Inside a survey drone's wing, thin skins need a continuous support along the span so that they don't buckle in the sun. It stands upright, 182 mm behind the wing's nose. With z measured from the chord plane, the skins' inner faces are at 17.8 and −4.7 mm there. It runs between the flat faces of two wide ribs at x 52 and 455 mm from the aircraft's middle. Three plywood ribs, 3 mm thick, cross it at x 150, 265 and 380; each must stay whole up to z 10.3 but may be cut above that. The support also has to set the ribs' spacing during bonding. Air load is light, under 0.03 N per mm of length. There is one on each side of the aircraft, so 120 a year.

The load is tiny, so weight and a good bond decide. A 3 mm sheet of rigid foam is enough, and a laser cuts outline and notches in one pass, which makes the notches a reliable gauge for the ribs.

The web is 402.8 mm long, which leaves 0.1 mm of glue at each wide rib. It is cut 0.2 mm over at top and bottom, 22.9 mm high in a gap of 22.5 mm, so that it presses on both skins while the glue sets.

Web and ribs are halved into each other. The ribs keep their lower two thirds, so the web has three notches from below, 3 mm wide and up to z 10.3. Above each notch 7.7 mm of foam runs through, which keeps the web in one piece for handling. Being flat, it serves the other side of the aircraft when turned over.

The model, in CadQuery:

```python
"""Centre web 5. x is measured from the aircraft's middle and z from the chord plane; y = 0 is the middle of the web's thickness, 182 mm behind the wing's nose."""

import math
import cadquery as cq

BOND = 0.1
PLY = 3
CHORD = 276
THICK = 0.12
CAMBER = 0.03
EDGE_LAND = 0.25
BOOM_X = 465
BOLT_X = 42
BOLT_RIB_W = 20
CENTRE_RIB_XS = (150, 265, 380)
WEB_YS, WEB_T, WEB_NIP = (38, 74, 106, 144, 182, 222), 3, 0.2


def height(y, side):
    """Upper (1) or lower (-1) face of a four-digit section, or its camber line (0)."""
    t = max(y / CHORD, 0)
    half = 5 * THICK * (0.2969 * math.sqrt(t) - 0.126 * t - 0.3516 * t ** 2 + 0.2843 * t ** 3 - 0.1036 * t ** 4)
    return CHORD * (5 * CAMBER * t * (1 - t) * (1 - 0.45 * t) + side * half) + side * EDGE_LAND * t


CENTRE_BAYS = (BOLT_X + BOLT_RIB_W / 2 + BOND, BOOM_X - BOLT_RIB_W / 2 - BOND)  # from the bolt rib to the boom rib


def lap_level(y):
    """Where rib and web are halved; the rib keeps two thirds of its depth."""
    return height(y, 1 / 3)


def web(y, span, rib_xs):
    """A spanwise foam web, cut a little full so that it bears both skins. Its notches set the ribs' pitch, and its ends that of the printed ribs."""
    lower, upper = (height(y, side) + side * WEB_NIP for side in (-1, 1))
    notch_depth = 40
    notches = (
        cq.Workplane("XZ")
        .pushPoints([(x, lap_level(y) - notch_depth / 2) for x in rib_xs])
        .rect(PLY, notch_depth)
        .extrude(WEB_T, both=True)
    )
    return (
        cq.Workplane("XZ")
        .polyline([(span[0], lower), (span[1], lower), (span[1], upper), (span[0], upper)])
        .close()
        .extrude(WEB_T / 2, both=True)
        .cut(notches)
    )


number = 5

result = web(WEB_YS[number - 1], CENTRE_BAYS, CENTRE_RIB_XS)
```
